Upper housing of a litter box's base, under a turning drum. Origin on the ground below the drum's centre; x right, y back, z up; mm.
- Drum: R240 domes about (0,±20,280). Its gear: R202, y 163–195.
- Rollers, ø26 on 24 long pins, rise through at (±155.5,±73,88); a ø46.5 pinion at z 60, y 175.5–193.5.
- Floor plate: 429.4 wide, y −211.2 to 251.7, z 6, corners R96.7 front, R146.7 rear. Its screws arrive at (±50,−183,40), (±193,−73,82), (±193,73,86), (±136,203,86).
- 45° panel through (y −213,z 29): 39 square window at (0,−194); ø6.4 lamps at (90,−199), (90,−188), (90,−177), (102,−177); ø2.4 lamp at (126,−188); ø14 keys at (131,−199), (147,−188).
- Board screws: (76,−198,27), (114,−197,27), (165,−185,27), (±20,216,88.6); lens screw (101,−190,32.2).
- Rear cover at z 102: screws (±98,208), (±46.5,232); ø4.3 locating holes (±70,210); ø11.8 hole for a lead (−64,226).
- Supply plug: (−52,rear,28).
- Keypad's mat under the keys: top at z 28.2, held down at (142.5,−198), (135.5,−189).
- All screws: ST2.9 thread-forming, 13 long; for the boards 9.5 long.
- 80 N paw load, urine splashes; 50,000 yearly.

This is a large visible shell with many fixing points, so I mould it in ABS with a 3 mm wall. The outer sides lean 3.5 degrees to leave the mould, and inside corners are rounded. The rear cover's four bosses have R0.8 at their roots under the deck too, since a sharp root would be the first to crack under the screws' pull. The low kerbs, pegs and spigot on the outside bear little, and keep square roots.

The hollow follows the drum at R252, which leaves 12 mm, and more toward the front; a trough of R207 clears the gear by 5 mm. Ribs under the flanks stiffen the hollow against a paw. The rollers come through 28 x 26 mm openings. Without a kerb, urine that runs down the flank there would drop into the base, so each has one all round. It stands 2.2 mm upright, which is 1.5 mm square to the flank at its steepest, and stays 10 mm from the drum. The pinion's opening has a kerb 1.5 mm high, so that liquid in the trough runs round it.

Lamp and key holes run straight up through the sloping panel, which saves slides. They are ellipses in plan, and look round when seen square to the slope.

Bosses for floor, boards and lens hang from the roof, where the screws reach them from below. The cover's bosses are closed at the bottom, so no liquid follows those screws inside. A spigot 6 mm high guards the lead's passage.

The part in FreeCAD (millimetres):

```python
"""Base top."""

import math
import FreeCAD as App
import Part
from FreeCAD import Vector


def sin(degrees):
    return math.sin(math.radians(degrees))


def cos(degrees):
    return math.cos(math.radians(degrees))


def tan(degrees):
    return math.tan(math.radians(degrees))


def polar(r, degrees):
    """(x, z) about the drum's axis, anticlockwise from three o'clock."""
    return r * cos(degrees), r * sin(degrees)


def leg(hypotenuse, *others):
    return math.sqrt(hypotenuse**2 - sum(v * v for v in others))


SIDES = (-1, 1)
FAR = 700  # beyond every piece
DRAFT = 0.6  # ribs, bosses and hidden walls
SHELL_T = 3
RIB_T = 1.6
SHELL_R = SHELL_T / 2
RIB_R = RIB_T / 2
BOSS_D = 6
PILOT_D = 2.4
LONG_SCREW = 13
PLAY = 0.3  # running and slip fits
AXIS_Z = 280
DRUM_R = 240
BAND = 20  # half the straight band between the two domes
GUSSET_X = 40
COVER_SCREWS = [(s * x, y) for x, y in ((98, 208), (GUSSET_X + 6.5, 232)) for s in SIDES]  # at the rim and at the back wall, so that the cover neither sways nor rocks
COVER_PEG_D, COVER_PEGS = 4, [(s * 70, 210) for s in SIDES]
SPIGOT_AT = (-64, 226)
SPIGOT_BORE = 8
BASE_W, BASE_FRONT_Y, BASE_Z, DECK_Z, BASE_DRAFT, FRONT_CORNER_R = 436, -214.5, 6, 102, 3.5, 100
BASE_BACK_Y, BACK_CORNER_R = 255, 150
BROW_Z, SLOPE, CROWN_R, EDGE_R = 29, 45, 112, 2.5
BROW_Y = BASE_FRONT_Y + (BROW_Z - BASE_Z) * tan(BASE_DRAFT)
CRADLE_R, CRADLE_FRONT = 252, 38
TROUGH_R, TROUGH_Y = 207, 198  # clears the ring gear
PINION_GAP_W, PINION_GAP_Y, KERB_H = 46, (171, 195.5), 1.5
ROLLER_KERB_H = 2.2  # upright; 1.5 square to the flank, which leans up to 45 degrees
BASE_SCREWS = [(s * x, y, z) for x, y, z in ((50, -183, 40), (193, -73, 82), (193, 73, 86), (136, 203, 86)) for s in SIDES]
CRADLE_RIBS_Y, CRADLE_RIB_H, CRADLE_RIB_Z = (-118, -48, -9, 45, 100), 9, 36
ROLLER_D, ROLLER_ANGLE = 26, 39
ROLLER_W = 14
ROLLER_Y = 73
ROLLER_PIN_L = 24
TRACK_Y = ROLLER_Y - ROLLER_W / 4  # the dome runs on the middle of the roller's inner flank
FLANK = math.degrees(math.asin((TRACK_Y - BAND) / DRUM_R))
TRACK_R, TREAD_R = DRUM_R * cos(FLANK), ROLLER_D / 2 - ROLLER_W / 4 * tan(FLANK)
ROLLER_X = polar(TRACK_R + TREAD_R, 90 - ROLLER_ANGLE)[0]
ROLLERS = [(sx * ROLLER_X, sy * ROLLER_Y) for sy in SIDES for sx in SIDES]
WINDOW_W = 39
WINDOW_S = 27
LAMP_D, LAMPS = 6.4, [(90, 20), (90, 35.5), (90, 51), (102, 51)]
PILOT_LAMP_D, PILOT_LAMP = 2.4, (126, 35.5)
KEY_D = 14
KEYS = [(131, 20), (147, 35.5)]
LENS_Z, LENS_T, LENS_SCREW = 30.2, 2, (101, -190)
MAT_T = 1.2
MAT_POSTS = [(142.5, -198), (135.5, -189)]
BOARD_T = 1.6
PANEL_AT = (120, -186, 25.4)
PANEL_HOLES = [(-44, -12), (-6, -11), (45, 1)]
PANEL_TOP = PANEL_AT[2] + BOARD_T
HALL_AT = (0, 213, 87)
HALL_HOLES = [(-20, 3), (20, 3)]
JACK_X = -52
JACK_Z = 28
JACK_D = 8


def on_slope(x, s):
    return x, BROW_Y + s * cos(SLOPE), BROW_Z + s * sin(SLOPE)


def line(start, end):
    return Part.LineSegment(start, end).toShape()


def bend(before, corner, after, r):
    """Start, middle and end of the arc that rounds a corner."""
    u, v = (before - corner).normalize(), (after - corner).normalize()
    half = u.getAngle(v) / 2
    inward = (u + v).normalize()
    setback = r / math.tan(half)
    return corner + u * setback, corner + inward * (r / math.sin(half) - r), corner + v * setback


def outline(points, radii):
    """A closed wire through points, with a radius for each corner."""
    count = len(points)
    corners = []
    for k, r in enumerate(radii):
        corners.append(bend(points[k - 1], points[k], points[(k + 1) % count], r) if r else (points[k],))
    edges = []
    for k, corner in enumerate(corners):
        if len(corner) == 3:
            edges.append(Part.Arc(*corner).toShape())
        edges.append(line(corner[-1], corners[(k + 1) % count][0]))
    return Part.Wire(edges)


def rod(start, way, d, length, draft=0):
    """A round from start along way, widening by its draft."""
    if draft:
        return Part.makeCone(d / 2, d / 2 + length * tan(draft), length, Vector(*start), Vector(*way))
    return Part.makeCylinder(d / 2, length, Vector(*start), Vector(*way))


def boss(end, way, length):
    """A cored boss from its free end toward the wall that carries it."""
    return rod(end, way, BOSS_D, length, DRAFT).cut(rod(end, way, PILOT_D, length, -DRAFT))


def span(xs=(-FAR, FAR), ys=(-FAR, FAR), zs=(-FAR, FAR)):
    """The room between limits."""
    return Part.makeBox(*(abs(b - a) for a, b in (xs, ys, zs)), Vector(min(xs), min(ys), min(zs)))


def column(x, y, w, h, r):
    """An upright block with rounded corners, from the ground to above the deck."""
    corners = [Vector(x + sx * w / 2, y + sy * h / 2, 0) for sx, sy in ((-1, -1), (1, -1), (1, 1), (-1, 1))]
    return Part.Face(outline(corners, [r] * 4)).extrude(Vector(0, 0, DECK_Z + SHELL_T))


def middle(edge):
    return edge.valueAt((edge.FirstParameter + edge.LastParameter) / 2)


def normal(face, at):
    return face.normalAt(*face.Surface.parameter(at))


def distance(shape, at):
    return shape.distToShape(Part.Vertex(at))[0]


def inside_corner(part, edge):
    """Whether two faces meet at the edge in a sharp inside corner."""
    at, faces = middle(edge), part.ancestorsOfType(edge, Part.Face)
    one, other = faces[0], faces[-1]
    wedge = normal(one, at) - normal(other, at)
    return wedge.Length > 2 * sin(10) and distance(other, at + wedge * 0.1) < distance(other, at - wedge * 0.1)


def roots(part, room):
    """Where walls, ribs and bosses stand on the skin round a room, but for the ends of pilot holes."""
    skin = room.Shells[0]
    return [
        e for e in part.Edges
        if e.Length > 1e-5
        and not (e.isClosed() and e.Length < math.pi * (PILOT_D + 1.5))
        and distance(skin, middle(e)) < 0.01
        and inside_corner(part, e)
    ]


def base_plan(inset, z):
    x, front, back = BASE_W / 2 - inset, BASE_FRONT_Y + inset, BASE_BACK_Y - inset
    corners = [Vector(-x, front, z), Vector(x, front, z), Vector(x, back, z), Vector(-x, back, z)]
    return outline(corners, [FRONT_CORNER_R - inset] * 2 + [BACK_CORNER_R - inset] * 2)


def cradle(inset):
    """The hollow for the drum, with the trough for its gear."""
    def at(y, r):
        return Vector(0, y, AXIS_Z + r)

    drum_r, trough_r = CRADLE_R + inset, TROUGH_R + inset
    half = math.degrees(math.acos(trough_r / drum_r)) / 2
    start = at(-CRADLE_FRONT - drum_r, 0)
    step = at(BAND + leg(drum_r, trough_r), trough_r)
    end = at(TROUGH_Y + inset + TROUGH_R * tan(2), 0)
    corner = bend(step, at(TROUGH_Y + inset, trough_r), end, SHELL_R + inset)
    section = Part.Wire([
        Part.Arc(start, at(-CRADLE_FRONT - drum_r * sin(45), drum_r * cos(45)), at(-CRADLE_FRONT, drum_r)).toShape(),
        line(at(-CRADLE_FRONT, drum_r), at(BAND, drum_r)),
        Part.Arc(at(BAND, drum_r), at(BAND + drum_r * sin(half), drum_r * cos(half)), step).toShape(),
        line(step, corner[0]),
        Part.Arc(*corner).toShape(),
        line(corner[2], end),
        line(end, start),
    ])
    return Part.Face(section).revolve(Vector(0, 0, AXIS_Z), Vector(0, 1, 0), 360)


def base_body(inset):
    """The base's form, or what lies so far under its skin."""
    plans = [base_plan(inset, BASE_Z), base_plan(inset + DECK_Z * tan(BASE_DRAFT), BASE_Z + DECK_Z)]
    body = Part.makeLoft(plans, True, True)
    brow, deck = BROW_Z - inset / cos(SLOPE), DECK_Z - inset
    side = [(BROW_Y - brow / tan(SLOPE), 0), (FAR, 0), (FAR, deck), (BROW_Y + (deck - brow) / tan(SLOPE), deck)]
    side = outline([Vector(-BASE_W, y, z) for y, z in side], [0, 0, 0, CROWN_R - inset])
    body = body.common(Part.Face(side).extrude(Vector(2 * BASE_W, 0, 0)))
    # The rim, where the walls meet slope, crown and deck
    rim = []
    for e in body.Edges:
        rises = [normal(f, middle(e)).z for f in body.ancestorsOfType(e, Part.Face)]
        if min(rises) < 0.5 < max(rises):
            rim.append(e)
    form = body.makeFillet(SHELL_R if inset else EDGE_R, rim)
    hollow = cradle(inset)
    body = form.cut(hollow)
    if inset == SHELL_T:
        skins = form.Shells[0], hollow.Shells[0]
        brink = [e for e in body.Edges if e.Length > 1e-5 and all(distance(skin, middle(e)) < 0.01 for skin in skins)]
        body = body.makeFillet(SHELL_R, brink)
    return body


def lamp_stem(x, s, d, low, high):
    """An upright that looks round where the slope cuts it."""
    y = on_slope(x, s)[1]
    ellipse = Part.Ellipse(Vector(x, y, low), d / 2, d / 2 * cos(SLOPE)).toShape()
    return Part.Face(Part.Wire([ellipse])).extrude(Vector(0, 0, high - low))


UP, DOWN = (0, 0, 1), (0, 0, -1)
outside, core, room = base_body(0), base_body(SHELL_T / 2), base_body(SHELL_T)
top = outside.cut(room)

# Bosses for the floor, the boards and the lens, and posts on the keypad
ends = [*BASE_SCREWS, (*LENS_SCREW, LENS_Z + LENS_T)]
ends += [(PANEL_AT[0] + x, PANEL_AT[1] + y, PANEL_TOP) for x, y in PANEL_HOLES]
ends += [(HALL_AT[0] + x, HALL_AT[1] + y, HALL_AT[2] + BOARD_T) for x, y in HALL_HOLES]
inner = [boss(end, UP, 35) for end in ends]
inner += [rod((x, y, PANEL_TOP + MAT_T - 0.15), UP, 2.4, 35, DRAFT) for x, y in MAT_POSTS]
# Blind bosses for the rear cover
inner += [rod((x, y, DECK_Z - LONG_SCREW), UP, BOSS_D, LONG_SCREW - 1, DRAFT) for x, y in COVER_SCREWS]
# Ribs under the cradle's flanks
for y in CRADLE_RIBS_Y:
    r = leg(CRADLE_R + SHELL_T, max(y - BAND, -y - CRADLE_FRONT, 0))
    points = [(r - 2, y - 1), (r + CRADLE_RIB_H, y - 0.7), (r + CRADLE_RIB_H, y + 0.7), (r - 2, y + 1), (r - 2, y - 1)]
    section = Part.Face(Part.makePolygon([Vector(px, py, AXIS_Z) for px, py in points]))
    rib = section.revolve(Vector(0, 0, AXIS_Z), Vector(0, 1, 0), 180)
    inner += rib.common(span(zs=(CRADLE_RIB_Z, FAR))).Solids
top = top.fuse([solid for piece in inner for solid in piece.common(core).Solids])
top = top.makeFillet(RIB_R, roots(top, room))

# Pilot holes and pegs for the rear cover
top = top.cut([rod((x, y, DECK_Z), DOWN, PILOT_D, LONG_SCREW - 2, -DRAFT) for x, y in COVER_SCREWS])
top = top.fuse([rod((x, y, DECK_Z + SHELL_T), DOWN, COVER_PEG_D - 0.3, SHELL_T, 3) for x, y in COVER_PEGS])

# Spigot for the reed sensor's lead
top = top.fuse(rod((*SPIGOT_AT, DECK_Z - 1), UP, SPIGOT_BORE + 2 * RIB_T, 2 * SHELL_T + 1, -1))
top = top.cut(rod((*SPIGOT_AT, DECK_Z - SHELL_T), UP, SPIGOT_BORE, 3 * SHELL_T, -DRAFT))

# Opening for the pinion, with a kerb that keeps liquid out
kerb = span((-PINION_GAP_W / 2 - RIB_T, PINION_GAP_W / 2 + RIB_T), (PINION_GAP_Y[0] - RIB_T, TROUGH_Y + 1.5), (AXIS_Z - TROUGH_R - 1, DECK_Z))
kerb = kerb.cut(rod((0, 0, AXIS_Z), (0, 1, 0), 2 * (TROUGH_R - KERB_H), FAR))
top = top.fuse(kerb)
top = top.cut(span((-PINION_GAP_W / 2, PINION_GAP_W / 2), PINION_GAP_Y))

# Openings for the rollers, each with a kerb that follows flank and deck
openings = [(x - math.copysign(0.5, x), y) for x, y in ROLLERS]
raised = outside.translated(Vector(0, 0, ROLLER_KERB_H))
kerbs = []
for x, y in openings:
    block = column(x, y, ROLLER_D + 2 + 2 * RIB_T, ROLLER_PIN_L + 2 + 2 * RIB_T, 3 + RIB_T)
    kerbs += block.common(raised).cut(core).Solids
top = top.fuse(kerbs)
top = top.cut([column(x, y, ROLLER_D + 2, ROLLER_PIN_L + 2, 3) for x, y in openings])

# Window, lamps, keys and the notch for the supply plug
half = (WINDOW_W + PLAY) / 2
corners = [Vector(*on_slope(sx * half, WINDOW_S + sy * half)) for sx, sy in ((-1, -1), (1, -1), (1, 1), (-1, 1))]
window = Part.Face(outline(corners, [2] * 4))
top = top.cut(window.extrude(Vector(0, sin(SLOPE), -cos(SLOPE)) * SHELL_T))
for (x, s), d in [*((lamp, LAMP_D) for lamp in LAMPS), (PILOT_LAMP, PILOT_LAMP_D), *((key, KEY_D + PLAY) for key in KEYS)]:
    z = on_slope(x, s)[2]
    top = top.cut(lamp_stem(x, s, d + 1.5 * PLAY, z - d / 2 - 5, z + d / 2))
left, right = Vector(JACK_X - JACK_D, BASE_BACK_Y, JACK_Z), Vector(JACK_X + JACK_D, BASE_BACK_Y, JACK_Z)
left_foot, right_foot = Vector(JACK_X - JACK_D - 1, BASE_BACK_Y, 0), Vector(JACK_X + JACK_D + 1, BASE_BACK_Y, 0)
notch = Part.Wire([
    Part.Arc(left, Vector(JACK_X, BASE_BACK_Y, JACK_Z + JACK_D), right).toShape(),
    line(right, right_foot),
    line(right_foot, left_foot),
    line(left_foot, left),
])
top = top.cut(Part.Face(notch).extrude(Vector(0, -8, 0)))

result = top
Part.show(result)
```
